On a bench stand for small soldering work, this piece joins the cast-iron column to everything above it, through a 5 mm ball that two clamp plates pinch. Measured from the ball's centre along the axis, the plates' edges are at 5.25 mm, a 90 degree countersink in the column is 6 mm across at 15.5 mm, and the reamed 4 mm blind hole behind it ends at 24 mm; the plates come within 3.7 mm of each other beside the ball. The ball slips at 0.19 to 0.26 N m, the stud must never turn or work loose in the iron, the air carries flux fumes, and 60,000 are needed a year.

The stud has to fix the ball's distance from the column and hold in plain iron without a thread. I turn it in one set-up from 11SMnPb30 bar and nickel-plate it.

The neck is 3 mm, which leaves 0.35 mm on each side between the plates, and it runs to 8 mm, past their edges. It is the weakest section: 260 N mm / 2.65 mm³ = 98 MPa, well inside what this steel bears. A cone then widens it to 6 mm at 12.5 mm.

A 45 degree shoulder seats in the countersink and sets the depth. The shank behind it is pressed in 7 mm deep and stops 0.5 mm short of the hole's end, so the shoulder always seats first. Its straight knurl, drawn smooth at the mean diameter of 4.01 mm, has crests that flatten in the hole and stop it turning. The tip has a lead-in. The ball ends in a flat 3.2 mm across.

The model, in CadQuery:

```python
"""Base stud."""

from math import acos, cos, sin, sqrt
import cadquery as cq

STUD_REACH = 14  # from the ball's centre to y = 0, the foot of the column's front face; y runs into the iron, along the stud's z
SINK_D, SINK_Y = 7, 1  # the countersink that leads the stud in and stops its shoulder: its diameter at that y
STUD_HOLE_D, STUD_HOLE_Y = 4, 10  # reamed blind hole, with 2.5 of iron behind its point
BALL_D, NECK_D, NECK_R = 5, 3, 0.5
STUD_D, STUD_FLAT_D, STUD_NECK_L, STUD_CONE_L = 6, 3.2, 8, 12.5
STUD_L = STUD_REACH + STUD_HOLE_Y - 0.5  # from the ball's centre to the shank's tip
KNURL_D = STUD_HOLE_D + 0.01
LEAD_W = 0.3
LEAD_L = 0.8


def pointed(d, length):
    """The end of a shank with its lead-in, as (radius, z)."""
    return [(d / 2, length - LEAD_L), (d / 2 - LEAD_W, length)]


STUD_SHOULDER = [(d / 2, STUD_REACH + SINK_Y + (SINK_D - d) / 2) for d in (STUD_D, KNURL_D)]
STUD_SHANK = [(NECK_D / 2, STUD_NECK_L), (STUD_D / 2, STUD_CONE_L), *STUD_SHOULDER, *pointed(KNURL_D, STUD_L)]

r = BALL_D / 2
slope = acos((NECK_D / 2 + NECK_R) / (r + NECK_R))
flat_z = -sqrt(r**2 - STUD_FLAT_D**2 / 4)

pin = (
    cq.Workplane("XZ")
    .moveTo(0, flat_z)
    .lineTo(STUD_FLAT_D / 2, flat_z)
    .threePointArc((r, 0), (r * cos(slope), r * sin(slope)))  # ball
    .tangentArcPoint((NECK_D / 2, (r + NECK_R) * sin(slope)), relative=False)  # blend into the neck
    .polyline([*STUD_SHANK, (0, STUD_L)], includeCurrent=True)
    .close()
    .revolve(360, (0, 0), (0, 1))
)

result = pin
```
